- Floor of a benchtop steriliser that weighs 66 kg ready for use. It joins the cabinet's walls and carries the machinery.
- Datum in mm: x from the cabinet's left side, y from its front, z from the bench.
- Four feet, 20 high and 38 across at the top, M5 from below: x 40 and 450, y 55 and 565.
- Front and rear panels: inner faces at y 2.5 and 597.5; M4 screws at x 36, 175, 315, 454, z 34.
- Side covers: inner faces at x 1 and 489; M4 screws at y 70, 300, 530, z 34.
- M4 from above: vessel cradle (90, 384), (250, 384); board carrier (362, 130), (362, 440).
- M4 from below: pumps at x 400 and 464, y 305 and 425; and at (303, 528), (367, 528).
- M5 from below: steam generator (55, 538), (155, 518).
- Cable ties at (315, 130), (315, 400), (340, 430).
- Damp inside; 1,500 a year.

The brief asks for one floor that takes screws from six sides. A shallow pan does that: 1.5 mm DC01 steel, punched, folded and powder coated against the damp.

- The four rims stand 24 mm high, so the wall screws at z 34 sit 14 mm above the underside and 10 mm below the edge. The rims also stiffen the sheet, and the feet lie close to them.
- The rims stop short of each other at the corners, so each folds freely. The pan is therefore not watertight.
- A thread cut in 1.5 mm of sheet has only two turns of M4. Each threaded place is drawn into a collar 1.3 mm longer, which gives 2.8 mm, or four turns of M4, without loose nuts.
- Pumps and generator have their own threads, so they get plain 4.5 and 5.5 mm holes.
- The rear feet sit at y 565, nearer to their wall than the front ones, to clear the generator's screw at (55, 538). At y 545 the left one's centre would be 16.6 mm from that screw, whose 8.5 mm head would run 6.7 mm into the rubber, so the screw could not go in. At y 565 the distance is 30.9 mm, which leaves 7.6 mm between head and foot.
- Three bridges, 24 × 6 mm, are pressed up out of the sheet for the cable ties.

The model, in FreeCAD:

```python
"""Base."""

import math

import FreeCAD as App
import Part
from FreeCAD import Vector

X, Y, Z = Vector(1, 0, 0), Vector(0, 1, 0), Vector(0, 0, 1)
WIDTH = 490
DEPTH = 600
FLOOR = 20
SKIN, SHEET, COLLAR_H = 1, 1.5, 1.3  # covers; chassis; its tapped collars
INSIDE = SKIN + SHEET
BACK = DEPTH - SKIN - SHEET
BASE_RIM = 24
SKIRT_Z = 34
SKIRT_Y = (70, 300, 530)
FEET = [(x, y) for x in (40, 450) for y in (55, 565)]  # the left rear one clears the generator's screw head
SKIRT_X = (36, 175, 315, 454)
BRIDGE = (24, 6, 4)  # for cable ties
M4 = 4.5
M5 = 5.5
CX = 170
CRADLE_SCREWS = [(CX + x, 384) for x in (-80, 80)]
BOILER_AT = (170, 528, 65.5)
BOILER_FEET = [(-115, 10), (-15, -10)]
VACUUM_AT, VACUUM_FEET = (432, 365), [(x, y) for x in (-32, 32) for y in (-60, 60)]
PUMP_AT, PUMP_FEET = (335, 528), [(-32, 0), (32, 0)]
CARRIER_SCREW_Y = (130, 440)
CARRIER_FOOT_X = 362
BASE_TIES = [(315, 130), (315, 400), (340, 430)]
PUMP_SCREWS = [(at[0] + x, at[1] + y) for at, feet in ((VACUUM_AT, VACUUM_FEET), (PUMP_AT, PUMP_FEET)) for x, y in feet]
BOILER_SCREWS = [(BOILER_AT[0] + x, BOILER_AT[1] + y) for x, y in BOILER_FEET]
DECK = FLOOR + SHEET


def rods(d, way, length, points):
    return [Part.makeCylinder(d / 2, length, Vector(*p), way) for p in points]


def holes(part, d, way, depth, points):
    return part.cut(rods(d, way, depth, points))


def collars(part, d, way, points):
    """Tapped collars, drawn out of the chassis sheet; the points lie on the face that the screw enters."""
    part = part.fuse(rods(d + SHEET, way, SHEET + COLLAR_H, points)).removeSplitter()
    return holes(part, d, way, SHEET + COLLAR_H, points)


def flange(corner, out, turn, width, leg, t):
    """A right-angle bend of inside radius t, with its leg; corner is the middle of the outside edge."""
    along = out.cross(turn)
    start = Vector(*corner) - along * (width / 2)

    def at(u, v):
        return start + out * u + turn * v

    def middle(r):
        return at(-2 * t + r * math.sqrt(0.5), 2 * t - r * math.sqrt(0.5))

    section = Part.Wire([
        Part.Arc(at(-2 * t, 0), middle(2 * t), at(0, 2 * t)).toShape(),
        Part.LineSegment(at(0, 2 * t), at(0, leg)).toShape(),
        Part.LineSegment(at(0, leg), at(-t, leg)).toShape(),
        Part.LineSegment(at(-t, leg), at(-t, 2 * t)).toShape(),
        Part.Arc(at(-t, 2 * t), middle(t), at(-2 * t, t)).toShape(),
        Part.LineSegment(at(-2 * t, t), at(-2 * t, 0)).toShape(),
    ])
    return Part.Face(section).extrude(along * width)


def lanced(part, size, points, t):
    """Bridges (two sides cut) along Y, on points that lie in the sheet's far face."""
    length, width, high = size
    profile = Part.makePolygon([
        Vector(-width / 2, -length / 2, 0),
        Vector(-width / 2, length / 2, 0),
        Vector(-width / 2, length / 2 - high, high),
        Vector(-width / 2, -length / 2 + high, high),
        Vector(-width / 2, -length / 2, 0),
    ])
    form = Part.Face(profile).extrude(X * width)
    part = part.fuse([form.translated(Vector(*p) + Z * t) for p in points])
    return part.cut([form.translated(Vector(*p)) for p in points])


edge = SKIN + 2 * SHEET
part = Part.makeBox(
    WIDTH - 2 * edge, BACK - INSIDE - 4 * SHEET, SHEET, Vector(edge, INSIDE + 2 * SHEET, FLOOR)
)
for x, out in ((SKIN, -X), (WIDTH - SKIN, X)):
    part = part.fuse(flange((x, DEPTH / 2, FLOOR), out, Z, BACK - INSIDE - 4 * SHEET, BASE_RIM, SHEET))
    part = collars(part, 4, -out, [(x, y, SKIRT_Z) for y in SKIRT_Y])
for y, out in ((INSIDE, -Y), (BACK, Y)):
    part = part.fuse(flange((WIDTH / 2, y, FLOOR), out, Z, WIDTH - 2 * edge, BASE_RIM, SHEET))
    part = collars(part, 4, -out, [(x, y, SKIRT_Z) for x in SKIRT_X])
part = collars(part, 5, Z, [(x, y, FLOOR) for x, y in FEET])
part = collars(part, 4, -Z, [(x, y, DECK) for x, y in CRADLE_SCREWS + [(CARRIER_FOOT_X, y) for y in CARRIER_SCREW_Y]])
for d, points in ((M4, PUMP_SCREWS), (M5, BOILER_SCREWS)):
    part = holes(part, d, Z, SHEET, [(x, y, FLOOR) for x, y in points])
part = lanced(part, BRIDGE, [(x, y, FLOOR) for x, y in BASE_TIES], SHEET)

result = part.removeSplitter()
Part.show(result)
```
